Design the seal between a robot's elbow housing and its rear cover. Grinding coolant splashes the joint.

Seen from behind, with the elbow axis's height and the arm's middle plane as zero, both rims run from 54 mm left to 132 mm right and from 44 mm below to 136 mm above. The lower left corner is square and the other three are bevelled by 27 mm; all are rounded to 13 mm. The housing's rim is 7 mm wide, the cover's 4.5 mm. Four M5 screws pass at (112, -24), (112, 116), (-34, 116) and (12, -35).

On the left a round ear of radius 55 mm, centred at zero height, breaks through the housing's rim from 44 mm outward. The milling cutter cannot reach the rim right up to it. A foam strip on the cover seals round the ear and fills the corners beside it. The gap when closed is 0.8 mm. 400 a year.

The rim is flat and the gap small, so a flat gasket cut from nitrile sheet suits; nitrile withstands oil and coolant. At 1 mm thick it is squeezed by a fifth in the 0.8 mm gap.

It follows the housing's rim with a 7 mm band. Each 5.5 mm screw hole breaks the band's inner edge. Round it the band widens to a land of 7 mm radius, so that coolant creeping in along the screw does not reach the inside.

The ear decides the rest. It stands across the rim, so a closed ring would run into it, and I leave the ring open on the left. In the unmilled corners beside the ear its ends would be pinched or left loose. So it stops 3 mm short of the ear, both sideways at 41 mm and above at 58 mm. The gasket then lies wholly on milled metal, and the foam strip takes over in the corners.

CAD program (CadQuery, mm):

```python
"""Elbow gasket."""

import cadquery as cq

GASKET = 1
CLEARANCE = {3: 3.4, 4: 4.5, 5: 5.5, 6: 6.6, 8: 8.4, 10: 11}  # ISO 273, medium; M8 is from the fine series
ELBOW_RIGHT, ELBOW_LEFT, ELBOW_BOTTOM, ELBOW_TOP, ELBOW_BEVEL = -132, 54, -44, 136, 27
ELBOW_WALL = 7
EAR = 55
EAR_INSIDE = 44
EAR_CORNER = 3
CORNER = 13
LAND = 7

ELBOW_SCREWS = [(112, -24), (112, 116), (-34, 116), (12, -35)]  # seen from behind

# The housing's cross-section, seen from behind
section = [
    (-ELBOW_LEFT, ELBOW_BOTTOM),
    (-ELBOW_RIGHT - ELBOW_BEVEL, ELBOW_BOTTOM),
    (-ELBOW_RIGHT, ELBOW_BOTTOM + ELBOW_BEVEL),
    (-ELBOW_RIGHT, ELBOW_TOP - ELBOW_BEVEL),
    (-ELBOW_RIGHT - ELBOW_BEVEL, ELBOW_TOP),
    (-ELBOW_LEFT + ELBOW_BEVEL, ELBOW_TOP),
    (-ELBOW_LEFT, ELBOW_TOP - ELBOW_BEVEL),
]

opening = (
    cq.Workplane("XY")
    .polyline(section)
    .close()
    .offset2D(-ELBOW_WALL)
    .extrude(GASKET)
    .edges("|Z")
    .fillet(CORNER - ELBOW_WALL)
)

lands = cq.Workplane("XY").pushPoints(ELBOW_SCREWS).circle(LAND).extrude(GASKET)

ear = cq.Workplane("XY").box(20, 2 * (EAR + EAR_CORNER), 4 * GASKET).translate((EAR_CORNER - EAR_INSIDE - 10, 0, 0))

result = (
    cq.Workplane("XY")
    .polyline(section)
    .close()
    .extrude(GASKET)
    .edges("|Z")
    .fillet(CORNER)
    .cut(opening)
    .union(lands)
    .faces(">Z")
    .workplane(origin=(0, 0, 0))
    .pushPoints(ELBOW_SCREWS)
    .hole(CLEARANCE[5])
    .cut(ear)
)
```
